Datum: motor axis at the joint with the gear housing; y away from it, x rearward, z up. Sizes in mm.

- Holds a tile saw's 230 V motor, and half of the handle above it. No earth: it is part of the insulation.
- Gear housing: outline 104 x 85, with a 3.5 long spigot set 1.1 inside it; three M5 screws at (x, z) 0, 51 and ±31, -38.5.
- Stator: 72 across, y 20 to 65; two 4.8 tapping screws at z ±31.
- Rear bearing's rubber cup: 25.2 across, from y 106.5, squeezed from 12.8 to 12 long.
- Two brush holders at y 92, on opposite sides: 17.08 across, from 28 to 52 off the axis; nose 13 across.
- The handle's other half closes at y 17 and takes four 3.9 tapping screws from this side. A 36 x 14 x 16 switch goes between.
- Also between the halves: the switch's 25 x 14 trigger, an 18 x 9 x 15 capacitor and a 7 mm cord. The cord's clamp takes two 3.5 tapping screws 16 apart; its rubber guard has a neck 13 across and 4 long, at (x, z) 106, 26.5.
- Air baffle: y 3.5 to 10, inside the barrel's mouth.
- Two M4 x 16 set screws for the brush holders, at x ±38.
- Cooling air enters at the far end.
- 200 N down on the grip.
- 30,000 a year.

Barrel and half handle are one moulding in PA6-GF30, which insulates and carries the grip's load without a joint between hand and motor. Walls are mostly 2.5 mm.

Most of it is drawn along the motor's axis with about 1 degree of draft. The stator's seat has none: four ribs leave 72.04 mm between them, so the stack sits square along its length. Air passes between the ribs, from slots in the end wall.

The cup's pocket is 25 mm across and 10.5 mm deep, to squeeze the rubber. Two slides form the brush sockets, 17 mm across for a press fit, with a shoulder 28 mm from the axis. Set screws from the end lock the holders.

The handle is split at its middle, so switch and leads are laid in from the open side. Notched ribs hold the switch. The grip is 33 mm wide and 35 to 39 mm high. A 1.5 mm lip round the seam locates the other half.

The part in CadQuery (millimetres):

```python
"""Motor housing. The origin is on the motor's axis in the blade's plane: the joint with the gear housing is at y = 60, so y is 60 more here than in the brief."""

from math import cos, radians, sin, sqrt, tan
import cadquery as cq

DRAFT = 1
REAR_Y = 168
JOINT_Y = 60
LUG_W = 11.5
TOP_SCREW, LOW_SCREWS = (0, 51), [(-31, -38.5), (31, -38.5)]  # about the motor's axis
CASE_SCREW_Y = 79.5
SPIGOT_INSET = 1.1
SPIGOT_L = 3.5
BARREL_R, BARREL_H, PAD_W, PAD_H, PAD_R, END_Y, WALL = 50, 85, 104, 42, 8, 181, 2.5
HANDLE_Y, HANDLE_HALF, LIP_H = 77, 16.5, 1.5
HANDLE_ROWS = [  # its outer and inner edge, from the front strut over the grip to the lower arm
    ((-39, 19), (2, 28)), ((-33.5, 35), (2.5, 37)), ((-24.5, 53), (3, 47)), ((-10, 76), (4.5, 62)), ((4.5, 93.5), (8, 71)),
    ((17, 104), (12.5, 74.5)), ((30, 108), (17, 75)), ((43, 106), (23, 73)), ((57, 98.5), (36, 65.5)), ((76, 85.5), (55, 54.5)),
    ((95, 71), (72, 44.5)), ((112, 56), (83, 38)), ((121, 43), (88.5, 32.5)), ((123.5, 29), (90, 26)), ((118.5, 15.5), (87.5, 18.5)),
    ((102, 1.5), (81, 13)), ((79, -11.5), (69, 8.5)), ((61, -20), (56, 3.5)), ((44, -19), (43, -1.5))]
GRIP_AT, GRIP_ANGLE = (25, 72), -30  # the grip's underside, at the trigger
GRIP_LINES, GRIP_FIRST, GRIP_STEP, GRIP_SLANT = 11, (55, 76.5), (4.5, -3.2), 29
HANDLE_SCREWS, HANDLE_SEAT = [(-15.5, 48), (39, 96), (79, 62), (84, 3)], 4
TRIGGER_U = -1
TRIGGER_L = 25
TRIGGER_W = 14
SWITCH, SWITCH_AT = (36, 14, 16), (0, 13.5)  # along the grip, into it, across
CAPACITOR, CAPACITOR_AT = (18, 9, 15), (33, 17)
CLAMP_AT = (68, 17.5)
CLAMP_PITCH = 16
CLAMP_GAP = 6
CLAMP_RIBS = (-3.4, 3.4)
CORD_AT = (106, 26.5)
CORD_Y = 94
CORD_NECK = 13
CORD_SEAT_T = 4
WIRE_SLOT_Z = -8
STATOR_Y = 80
STATOR_L = 45
STATOR_D = 72
STATOR_SCREWS = [(0, -31), (0, 31)]
BAFFLE_Y = JOINT_Y + SPIGOT_L
BAFFLE_H = 6.5
BRUSH_Y = 152
BRUSH_SEAT = 28
SOCKET_D = 17
SOCKET_NOSE = 13
CUP_D = 25
CUP_H = 10.5
SET_SCREWS = [(-38, 0), (38, 0)]
SET_M = 4


def together(shapes):
    """Several shapes on one stack, to be joined or cut at once."""
    return cq.Workplane().newObject(list(shapes))


def across(y):
    """The place of the plane square to the motor's axis at station y; its sketches are in (x, z)."""
    return cq.Location(cq.Plane.named("XZ", (0, y, 0)))


def prism(wire, y0, y1, draft=DRAFT):
    """An outline drawn from y0 to y1, narrowing by its draft."""
    if not draft:
        return cq.Solid.extrudeLinear(wire.moved(across(y0)), [], cq.Vector(0, y1 - y0, 0))
    small = wire.offset2D(-abs(y1 - y0) * tan(radians(draft)), "intersection")[0]
    return cq.Solid.makeLoft([wire.moved(across(y0)), small.moved(across(y1))], True)


def pin(at, d, y0, y1, draft=DRAFT):
    """A round boss or core pin of diameter d at y0, narrowing toward y1."""
    length = abs(y1 - y0)
    foot, way = cq.Vector(at[0], y0, at[1]), cq.Vector(0, 1 if y1 > y0 else -1, 0)
    if not draft:
        return cq.Solid.makeCylinder(d / 2, length, foot, way)
    return cq.Solid.makeCone(d / 2, d / 2 - length * tan(radians(draft)), length, foot, way)


def pad(at, length, width, radius=0, angle=0):
    wire = cq.Workplane("XY").rect(length, width).val()
    if radius:
        wire = wire.fillet2D(radius, wire.Vertices())
    return wire.moved(cq.Location(cq.Vector(at[0], at[1], 0), cq.Vector(0, 0, 1), angle))


def socket(*profile):
    """A round room about y, from (diameter, y) corners."""
    points = [(0, profile[0][1]), *[(d / 2, y) for d, y in profile], (0, profile[-1][1])]
    return cq.Workplane("XY").polyline(points).close().revolve(360, (0, 0, 0), (0, 1, 0)).val()


def on_grip(u, n):
    """(x, z) of a place u along the grip and n into it."""
    a = radians(GRIP_ANGLE)
    return GRIP_AT[0] + u * cos(a) - n * sin(a), GRIP_AT[1] + u * sin(a) + n * cos(a)


def barrel_section(grow):
    """Two arcs and the pads for the brushes, shared by both housings."""
    r, blend, drop = BARREL_R + grow, 3 - grow, BARREL_R - BARREL_H / 2
    w, h = PAD_W / 2 + grow, PAD_H / 2 + grow
    flat_x, flat_y = PAD_W / 2 - PAD_R, PAD_H / 2 - PAD_R
    # the blend between pad and arc: its centre is at (x, h + blend)
    rise = h + blend + drop
    x = sqrt((r + blend) ** 2 - rise ** 2)
    tx, ty = x * r / (r + blend), rise * r / (r + blend) - drop
    return (
        cq.Workplane("XY")
        .moveTo(w, -flat_y)
        .lineTo(w, flat_y)
        .tangentArcPoint((flat_x, h), relative=False)
        .lineTo(x, h)
        .tangentArcPoint((tx, ty), relative=False)
        .tangentArcPoint((-tx, ty), relative=False)
        .tangentArcPoint((-x, h), relative=False)
        .lineTo(-flat_x, h)
        .tangentArcPoint((-w, flat_y), relative=False)
        .lineTo(-w, -flat_y)
        .tangentArcPoint((-flat_x, -h), relative=False)
        .lineTo(-x, -h)
        .tangentArcPoint((-tx, -ty), relative=False)
        .tangentArcPoint((tx, -ty), relative=False)
        .tangentArcPoint((x, -h), relative=False)
        .lineTo(flat_x, -h)
        .tangentArcPoint((w, -flat_y), relative=False)
        .close()
        .val()
    )


def lug_section(at, width, foot):
    """An upright lug with a round top about its screw."""
    wire = (
        cq.Workplane("XY")
        .moveTo(-width / 2, -foot)
        .lineTo(width / 2, -foot)
        .lineTo(width / 2, 0)
        .threePointArc((0, width / 2), (-width / 2, 0))
        .close()
        .val()
    )
    return wire.moved(cq.Location(cq.Vector(at[0], at[1], 0)))


def handle_edges(inset):
    """The handle's rows, moved in by inset."""
    rows = []
    for i, row in enumerate(HANDLE_ROWS):
        moved = []
        for k in (0, 1):
            p, way = cq.Vector(*row[k]), cq.Vector(0, 0, 0)
            if i > 0:
                way = way + (p - cq.Vector(*HANDLE_ROWS[i - 1][k])).normalized()
            if i < len(HANDLE_ROWS) - 1:
                way = way + (cq.Vector(*HANDLE_ROWS[i + 1][k]) - p).normalized()
            p = p + cq.Vector(way.y, -way.x, 0).normalized() * (inset * (1, -1)[k])
            moved.append(cq.Vector(p.x, 0, p.y))
        rows.append(moved)
    return rows


def handle(side, inset=0, past=0):
    """Half of the handle, on the blade's side (-1) or the far one (1); with inset, its room, which reaches past the seam."""
    foot, rise, sections = cq.Vector(0, HANDLE_Y - side * past, 0), cq.Vector(0, side * (HANDLE_HALF - inset + past), 0), []
    for a, b in handle_edges(inset):
        lean = (b - a).normalized() * 0.5
        poles = [a, a + lean + rise * 1.1, a + lean * 2 + rise * 1.05, b - lean * 2 + rise * 1.05, b - lean + rise * 1.1, b]
        sections.append(cq.Wire.assembleEdges([cq.Edge.makeBezier([foot + p for p in poles]), cq.Edge.makeLine(foot + b, foot + a)]))
    return cq.Solid.makeLoft(sections)


def seam_step(inset, depth):
    """The seam's face, moved in by inset and drawn toward the gear housing: the lip."""
    seam = cq.Workplane(obj=handle(1, inset)).faces("<Y").val()
    return cq.Solid.extrudeLinear(seam, cq.Vector(0, -depth, 0))


def barrel(inset=0):
    """The barrel beyond the seam; with inset, its room from the mouth on."""
    if inset:
        body = prism(barrel_section(0.6 - inset), JOINT_Y, END_Y - inset * 0.9)
    else:
        body = prism(barrel_section(0), HANDLE_Y, END_Y)
    return cq.Workplane(obj=body).faces(">Y").edges().fillet(5 - inset)


def screw_pocket(grow=0):
    """Room for the top housing screw's head, open toward the hand hole."""
    return prism(pad((TOP_SCREW[0] + 9.5, TOP_SCREW[1] - 4.5), 31 + 2 * grow, 22 + 2 * grow, 6 + grow), HANDLE_Y + 19, CASE_SCREW_Y - grow, 1.5)


def trigger_window(side):
    return prism(pad(on_grip(TRIGGER_U, -4), TRIGGER_L + 0.9, 19, 0, GRIP_ANGLE), HANDLE_Y - side * 3, HANDLE_Y + side * (TRIGGER_W / 2 + 0.3))


def cradles(side):
    """Notched ribs that hold the switch and the capacitor."""
    ribs = cq.Workplane()
    for (long, high, wide), (u, n), places in ((SWITCH, SWITCH_AT, (-15.3, 13.3)), (CAPACITOR, CAPACITOR_AT, (-5, 5))):
        root, top = HANDLE_Y + side * HANDLE_HALF, HANDLE_Y + side * (wide / 2 - 3)
        ribs = ribs.union(together(prism(pad(on_grip(u + du, n), 1.7, high + 4.5, 0, GRIP_ANGLE), root, top, 0.6) for du in places))
        ribs = ribs.union(together([prism(pad(on_grip(u, n + high / 2 - 1.5), long + 4.5, 1.7, 0, GRIP_ANGLE), root, top, 0.6)]))
        ribs = ribs.cut(together([prism(pad(on_grip(u, n), long + 0.2, high + 0.2, 0, GRIP_ANGLE), HANDLE_Y, HANDLE_Y + side * wide / 2, 0)]))
    return ribs


def grip_lines(side):
    """Shallow grooves that follow the grip's crown."""
    groove = (
        cq.Workplane("XY", origin=(0, HANDLE_Y + side * (HANDLE_HALF - 0.7 - 70), -0.7))
        .circle(74)
        .circle(70)
        .extrude(1.4)
        .intersect(cq.Workplane("XY", origin=(0, HANDLE_Y + side * HANDLE_HALF, 0)).box(36, 12, 4))
        .val()
    )
    return [
        groove.moved(cq.Location(cq.Vector(GRIP_FIRST[0] + i * GRIP_STEP[0], 0, GRIP_FIRST[1] + i * GRIP_STEP[1]), cq.Vector(0, 1, 0), -GRIP_SLANT))
        for i in range(GRIP_LINES)
    ]


def clamp_screws():
    return [on_grip(CLAMP_AT[0], CLAMP_AT[1] + side * CLAMP_PITCH / 2) for side in (-1, 1)]


def screw_wells():
    """Holes sunk from the far side: for the handle's screws, and to core the stator's bosses."""
    return [*[pin(at, 8.4, HANDLE_Y + HANDLE_HALF + 1, HANDLE_Y + HANDLE_SEAT) for at in HANDLE_SCREWS],
            *[pin(at, 6.6, END_Y + 1, STATOR_Y + STATOR_L + 20) for at in STATOR_SCREWS]]


def case_screw_holes():
    return [pin(at, 5.8, JOINT_Y, CASE_SCREW_Y, 0.6) for at in (TOP_SCREW, *LOW_SCREWS)]


def brush_bores():
    """The slides' pins: through the pad and the inner wall."""
    return [
        cq.Solid.makeCylinder(d / 2, 110 - x, cq.Vector(side * x, BRUSH_Y, 0), cq.Vector(side, 0, 0))
        for side in (1, -1)
        for d, x in ((SOCKET_NOSE, BRUSH_SEAT - 5), (SOCKET_D, BRUSH_SEAT))
    ]


def set_screw_holes(d):
    return [pin(at, d, END_Y + 1, BRUSH_Y + 6, 0) for at in SET_SCREWS]


stator_end, floor, seat = STATOR_Y + STATOR_L, END_Y - 1.5, HANDLE_Y - CLAMP_GAP / 2

fittings = (
    cq.Workplane()
    .union(together(pin(at, 12.6, HANDLE_Y + HANDLE_HALF, HANDLE_Y) for at in HANDLE_SCREWS))
    .union(together([*cradles(1).solids().vals(), screw_pocket(WALL)]))
    .union(together(pin(at, 7.6, HANDLE_Y + HANDLE_HALF, seat) for at in clamp_screws()))
    .union(together(
        prism(pad(on_grip(CLAMP_AT[0] + du, CLAMP_AT[1]), 1.8, CLAMP_PITCH - 2, 0, GRIP_ANGLE), HANDLE_Y + HANDLE_HALF, seat + CLAMP_GAP, 0.6)
        for du in CLAMP_RIBS))
    .union(together([pin(CORD_AT, 19, CORD_Y, CORD_Y - CORD_SEAT_T)]))
)

room = cq.Workplane(obj=handle(1, WALL, 2)).cut(
    together([*fittings.solids().vals(), prism(barrel_section(0.9), HANDLE_Y + HANDLE_HALF, HANDLE_Y)])
)

half = (
    cq.Workplane(obj=handle(1))
    .union(together([seam_step(1.3, LIP_H)]))
    .union(together([pin(CORD_AT, 18, CORD_Y - 3, CORD_Y, 3)]))
    .cut(room)
    .cut(together([screw_pocket(), trigger_window(1), *grip_lines(1)]))
)

housing = (
    cq.Workplane()
    .union(together([prism(barrel_section(0.3), HANDLE_Y, JOINT_Y), barrel().val()]))
    .union(half)
    .union(together(pin(at, 7.3, HANDLE_Y - 1, seat) for at in clamp_screws()))
)
for at, foot in zip([TOP_SCREW, *LOW_SCREWS], (0, 1, 1)):
    section = pad(at, LUG_W + 0.6, LUG_W + 0.6, LUG_W / 2 + 0.29) if foot else lug_section(at, LUG_W + 0.6, 10)
    housing = housing.union(together([prism(section, HANDLE_Y, JOINT_Y), prism(section, HANDLE_Y, CASE_SCREW_Y)]))
housing = housing.cut(barrel(2.8))
housing = housing.cut(together([prism(barrel_section(0.05 - SPIGOT_INSET), JOINT_Y, BAFFLE_Y + 0.3, 0.5)]))  # the spigot's rebate

# Ribs and bosses that seat the stator square, walls and set-screw bosses for the brush holders, the rear bearing's pocket
rib = prism(pad((40.5, 0), 14, 3.2), floor, BAFFLE_Y + BAFFLE_H, 0.5)
inside = cq.Workplane().union(together(rib.rotate(cq.Vector(0, 0, 0), cq.Vector(0, 1, 0), a) for a in (45, 135, 225, 315)))
inside = inside.cut(together([socket((STATOR_D + 2, JOINT_Y), (STATOR_D + 0.04, STATOR_Y - 2), (STATOR_D + 0.04, stator_end))]))  # the stack's seat has no draft
for x, z in STATOR_SCREWS:
    inside = inside.union(together([pin((x, z), 11.4, floor, stator_end), prism(pad((x, z * 1.22), 2.4, 7), floor, stator_end + 2, 0.5)]))
inside = (
    inside
    .union(together(prism(pad((side * (BRUSH_SEAT - 0.8), 0), 3, 24), floor, BRUSH_Y - 11, 0.5) for side in (-1, 1)))
    .union(together([pin((0, 0), CUP_D + 5, floor, REAR_Y - 2), *[pin(at, 9, floor, BRUSH_Y + 6.5) for at in SET_SCREWS]]))
    .intersect(barrel(1.4))
)
housing = housing.union(inside)

# Seats, screw holes, the leads' slot and the air inlets
holes = [socket((CUP_D + 2, REAR_Y - 2), (CUP_D, REAR_Y), (CUP_D, REAR_Y + CUP_H)), pin(CORD_AT, CORD_NECK, CORD_Y + 1, CORD_Y - CORD_SEAT_T - 1, 0), *screw_wells(), *brush_bores()]
holes += [*case_screw_holes(), *set_screw_holes(SET_M), prism(pad((TOP_SCREW[0], TOP_SCREW[1] - 4.5), 6.4, 7, 1), JOINT_Y, HANDLE_Y)]
holes += [pin(at, 4.3, HANDLE_Y - 2, HANDLE_Y + HANDLE_SEAT + 1, 0) for at in HANDLE_SCREWS]
holes += [pin(at, 2.9, seat, HANDLE_Y + 11, 0.55) for at in clamp_screws()]
holes += [pin(at, 4.1, stator_end, stator_end + 17.5, 0.55) for at in STATOR_SCREWS]
holes += [prism(pad((PAD_W / 2, WIRE_SLOT_Z), 9, 6), JOINT_Y, HANDLE_Y + 2)]
holes += [prism(pad((sx * 15.5, sz * z), 13, 3, 1.4), END_Y, floor - 2, 2) for sx in (-1, 1) for sz in (-1, 1) for z in (17, 22.5, 28)]
holes += [prism(pad((sx * x, sz * 9.5), 3, 7, 1.4), END_Y, floor - 2, 2) for sx in (-1, 1) for sz in (-1, 1) for x in (32.5, 38, 43.5)]

result = housing.cut(together(holes))
```
